Stations are in mm from the motor's flange face, positive to the rear.

- Carries a servo rotor: 11.1 N m peak, 5000 rpm, 420 N radially at station -20.
- Shaft end 16 k6, from -40 to 0, with a 5 x 5 x 25 key centred at -24.5, 3 deep, and an M5 centre thread.
- Front bearing 20 x 47 x 14 at 4 to 18, held both ways; retaining ring 1.2 thick. Its inner ring is 28.6 outside.
- Magnet sleeve: bore 24 H7, at 33 to 109.2, shrunk on.
- Brake hub: bore 20 H7, at 126 to 136, shrunk on.
- Rear bearing 15 x 35 x 11 at 158.5 to 169.5.
- Encoder: 1:3 cone, 9 at its mouth at station 175, drawn in by an M4 screw that reaches to 161.5.
- Sleeve, hub and rear bearing go on from the rear.
- 3,000 a year.

Everything behind the collar goes on from the rear, so the seats step down that way: 24.04, 20.05 and 15.01 mm. Ahead of each the shaft is thinner, 23.5, 19.5 and 14.5 mm, so a part slides freely until it reaches its own seat.

The 27 mm collar is the shoulder for both the front bearing and the sleeve, and stays below the bearing's inner ring. A ring groove in front of the bearing holds it the other way.

The weakest place in bending is the 15.4 mm relief behind the shaft end: 420 N x 20 mm = 8.4 N m, or 23 MPa. Torsion there adds 15 MPa. C45 is ample and grinds well.

It is turned from bar with stock on the five seats, the keyway is milled, and the seats are ground between centres. Reliefs 2 mm wide and 0.3 mm deep let the wheel run out at each shoulder.

A plain M5 thread opens with a sharp edge, on which the seats can't be ground true. So the thread's mouth has a 60-degree countersink as the front centre, 8.1 mm across at the end face, which leaves 9.8 mm of thread. At the rear, a 1:3 centre runs in the encoder's cone.

The model, in CadQuery:

```python
"""Shaft."""

import math
import cadquery as cq

LEAD_IN = 0.5
PITCH = {2.5: 0.45, 3: 0.5, 4: 0.7, 5: 0.8, 6: 1.0}
END_D, END_L, END_THREAD, END_THREAD_L = 16, 40, 5, 12.5
END_CENTRE_D = 8.1  # 60-degree centre in the thread's mouth, for grinding
KEY_W, KEY_L, KEYWAY_DEPTH, KEY_AT = 5, 25, 3, -24.5
KEY_FLOOR = END_D / 2 - KEYWAY_DEPTH
FRONT_BEARING, FRONT_BEARING_AT = (20, 47, 14, 28.6), 4  # 6204, sealed and greased
REAR_BEARING, REAR_BEARING_AT = (15, 35, 11, 21.4), 158.5  # 6202, sealed and greased
BEARING_GRIP = 0.01
SHRINK_GRIP = 0.04
SHAFT_RING_GROOVE = 19
SHAFT_RING_GROOVE_W = 1.3
FRONT_BEARING_END = FRONT_BEARING_AT + FRONT_BEARING[2]
REAR_BEARING_END = REAR_BEARING_AT + REAR_BEARING[2]
STACK_AT = 33
MAGNET_ROWS = 3
MAGNET_L = 25.4
SLEEVE_BORE = 24
SLEEVE_L = MAGNET_ROWS * MAGNET_L
BRAKE_HUB_BORE = 20
BRAKE_HUB_L = 10
BRAKE_HUB_AT = 126
BRAKE_HUB_GRIP = 0.05
COLLAR_D, SHAFT_END, STEP_DOWN, RELIEF_W, RELIEF_DEPTH = 27, 175, 0.5, 2, 0.3
TAPER_D, TAPER_L, TAPER, ENCODER_THREAD, ENCODER_TAPPED = 9, 7.5, 1 / 3, 4, 16  # the encoder's 1:3 cone


def lean(height, angle):
    return height * math.tan(math.radians(angle))


def turned(points):
    """A solid of revolution about Z from (diameter, z) points."""
    return cq.Workplane("XZ").polyline([(d / 2, z) for d, z in points]).close().revolve(360, (0, 0, 0), (0, 1, 0))


def blind_hole(d, depth, drilled, point=118):
    """A tapped hole down from z = 0, with the drill's run-on and point."""
    drill = d - PITCH[d]
    return turned([(0, 0), (d, 0), (d, -depth), (drill, -depth), (drill, -drilled), (0, -drilled - lean(drill / 2, 90 - point / 2))])


def groove(root, mouth, start, width):
    return turned([(root, start), (mouth, start), (mouth, start + width), (root, start + width)])


SEATS = [(END_D, -END_L, 0), (FRONT_BEARING[0] + BEARING_GRIP, 0, FRONT_BEARING_END), (SLEEVE_BORE + SHRINK_GRIP, STACK_AT, STACK_AT + SLEEVE_L),
         (BRAKE_HUB_BORE + BRAKE_HUB_GRIP, BRAKE_HUB_AT, BRAKE_HUB_AT + BRAKE_HUB_L), (REAR_BEARING[0] + BEARING_GRIP, REAR_BEARING_AT, REAR_BEARING_END)]
FRONT_GROOVES = [(SHAFT_RING_GROOVE, FRONT_BEARING_AT - SHAFT_RING_GROOVE_W, SHAFT_RING_GROOVE_W)] + [(d - 2 * RELIEF_DEPTH, end - RELIEF_W, RELIEF_W) for d, _, end in SEATS[:2]]
REAR_GROOVES = [(d - 2 * RELIEF_DEPTH, start, RELIEF_W) for d, start, _ in SEATS[2:]]
TAPER_SMALL = TAPER_D - TAPER * TAPER_L


def shaft_front():
    """The outside from the shaft end to the collar."""
    points = []
    for d, start, end in SEATS[:2]:
        points += [(d - 2 * LEAD_IN, start), (d, start + LEAD_IN), (d, end)]
    return points + [(COLLAR_D - 2 * LEAD_IN, FRONT_BEARING_END), (COLLAR_D, FRONT_BEARING_END + LEAD_IN)]


def shaft_rear():
    """The outside from the encoder's end to the collar; each seat has a thinner lead ahead of it."""
    points, ahead = [], SHAFT_END
    for d, start, end in reversed(SEATS[2:]):
        lead = round(d) - STEP_DOWN
        points += [(lead - 0.6, ahead), (lead, ahead - 0.3), (lead, end + 1), (d, end), (d, start)]
        ahead = start
    return points + [(COLLAR_D, STACK_AT)]


shaft = turned([(0, -END_L), *shaft_front(), *shaft_rear()[::-1], (TAPER_D, SHAFT_END), (TAPER_SMALL, SHAFT_END - TAPER_L), (0, SHAFT_END - TAPER_L)])
for root, start, width in FRONT_GROOVES + REAR_GROOVES:
    shaft = shaft.cut(groove(root, 2 * COLLAR_D, start, width))

end_thread = blind_hole(END_THREAD, END_THREAD_L, END_THREAD_L + 4).rotate((0, 0, 0), (1, 0, 0), 180).translate((0, 0, -END_L))
end_centre = turned([(0, -END_L), (END_CENTRE_D, -END_L), (0, lean(END_CENTRE_D / 2, 60) - END_L)])
encoder_thread = blind_hole(ENCODER_THREAD, ENCODER_TAPPED, ENCODER_TAPPED + 3).translate((0, 0, SHAFT_END))
keyway = cq.Workplane("YZ", origin=(KEY_FLOOR, 0, KEY_AT)).slot2D(KEY_L, KEY_W, 90).extrude(KEY_W)

result = shaft.cut(end_thread).cut(end_centre).cut(encoder_thread).cut(keyway)
```
